A robot's torso turns 320° on its pelvis, and a flat supply band is coiled round the waist between them. This part is the coil's outer wall and turns with the torso.

- Datum: underside of the torso's floor plate, on the waist axis; angles run counter-clockwise from above.
- The plate has two 3.4 mm holes at radius 62.5, at -15° and 165°, reached from above.
- The band is 1.35 mm thick and 21.6 high. It stands on a fixed tray whose floor lies 38 mm below the plate, and may spread to 114 mm diameter.
- The band's outer end must be held at 225°. From there it runs outward and up through a 9 mm hole in the plate at radius 65, 192°.
- A collar 100 mm across hangs 16 mm down from the plate, just above the coil.
- Dry, up to 336 rpm, light pull from the band only.
- 300 a year.

The load is small and the shape is awkward: a thin ring with a hook inside it. At 300 a year I print it in PA12 powder, which needs no tool and no supports.

The ring is 114 mm inside with a 1.4 mm wall. It is 37.5 mm high, so it runs 0.5 mm above the tray floor. A finger spanning 12° at 225° hangs from the wall above the band and leaves a 1.1 mm gap, 0.25 mm less than the band's thickness. The gap is open below, so the band slides in from underneath. A gap of the band's own 1.35 mm would leave no squeeze, and powder printing scatters by some 0.2 mm, so in many drums the band's end would sit loose. The 1.1 mm gap, even if it comes out at 1.3 mm, is still tighter than the band.

Next to the finger, from 219° to 196°, the wall is cut away to the band's height, and there the wires leave toward their hole. The finger's inner face is at radius 54.5, which clears the collar by 4.5 mm.

Two ears 8 mm thick have 2.3 mm cores, in which 2.9 mm tapping screws cut their own thread.

CAD program (build123d, mm):

```python
"""Band drum. Hangs under the torso's floor plate, whose underside is at z = 142 here, and turns with the torso. A finger grips the band against its wall, ahead of the window where it leaves"""

import math
from build123d import *

FLANGE_PROUD = 2
TAPPING_CORE = 2.3  # for a 2.9 screw in plastic
MOUNT_DEPTH = 46
PELVIS_TOP = 92
BAND_THICK = 1.35
BAND_FLOOR = 104
BAND_TOP = 125.7
DRUM_D = 114
DRUM_WALL = 1.4
BAND_GRIP = 225
BAND_OUTLET = (65, 192)
DECK = 8
WAIST_FACE = PELVIS_TOP + MOUNT_DEPTH + FLANGE_PROUD
FRAME_FLOOR = WAIST_FACE + 2 + DECK
DOWN = (Align.CENTER, Align.CENTER, Align.MAX)


def polar(radius, angle):
    return radius * math.cos(math.radians(angle)), radius * math.sin(math.radians(angle))


def broken(corners):
    """A turned outline as (radius, z), from corners (diameter, z) or (diameter, z, chamfer)."""
    points, outline = [(c[0] / 2, c[1]) for c in corners], []
    for k, (corner, here) in enumerate(zip(corners, points)):
        if len(corner) == 2:
            outline.append(here)
            continue
        for there in (points[k - 1], points[(k + 1) % len(points)]):
            share = corner[2] / math.dist(here, there)
            outline.append(tuple(a + (b - a) * share for a, b in zip(here, there)))
    return outline


def turn(outline, mode=Mode.ADD):
    """Revolves an outline about Z."""
    with BuildSketch(Plane.XZ) as half:
        Polygon(*outline, align=None)
    revolve(half.sketch, Axis.Z, mode=mode)


def ring(inside, outside, z0, z1):
    turn(broken([(inside, z0), (outside, z0), (outside, z1), (inside, z1)]))


def drill(places, d, depth):
    """Holes that go down from each place."""
    with Locations(*places):
        Cylinder(d / 2, depth, align=DOWN, mode=Mode.SUBTRACT)


def circle(d, count, z=0, start=0):
    return [Pos(*polar(d / 2, start + 360 * k / count), z) for k in range(count)]


def sector(radius, degrees, heading):
    """Corners of a wedge from the axis."""
    return (0, 0), *(polar(radius, heading + degrees * k / 8) for k in range(-4, 5))


GRIP_ARC = 12
BAND_GAP = BAND_THICK - 0.25  # between finger and wall: it still grips when the print comes out 0.2 wider
DRUM_SCREWS = circle(DRUM_D + 11, 2, FRAME_FLOOR - DECK, -15)


def wall_arc(radius, start, end):
    """A stretch of thin wall outside a radius, between two angles."""
    with BuildSketch() as arc:
        Circle(radius + DRUM_WALL)
        Circle(radius, mode=Mode.SUBTRACT)
        Polygon(*sector(2 * radius, end - start, (start + end) / 2), align=None, mode=Mode.INTERSECT)
    return arc.sketch


r, low, top, grip = DRUM_D / 2, BAND_FLOOR + 0.5, FRAME_FLOOR - DECK, (BAND_GRIP - GRIP_ARC / 2, BAND_GRIP + GRIP_ARC / 2)
finger, wall, root = wall_arc(r - BAND_GAP - DRUM_WALL, *grip), wall_arc(r, BAND_OUTLET[1] + 4, grip[0]), wall_arc(r - BAND_GAP, *grip)
with BuildPart() as part:
    with BuildSketch(Plane.XY.offset(top)):
        SlotOverall(DRUM_D + 19, 8, rotation=-15)
        Circle(r, mode=Mode.SUBTRACT)
    extrude(amount=-8)
    ring(DRUM_D, DRUM_D + 2 * DRUM_WALL, low, top)
    extrude(Pos(0, 0, low) * wall, BAND_TOP - low, (0, 0, 1), mode=Mode.SUBTRACT)
    extrude(Pos(0, 0, low) * finger, BAND_TOP + 6 - low, (0, 0, 1))
    extrude(Pos(0, 0, BAND_TOP) * root, 6, (0, 0, 1))
    drill(DRUM_SCREWS, TAPPING_CORE, 8)

result = part.part
```
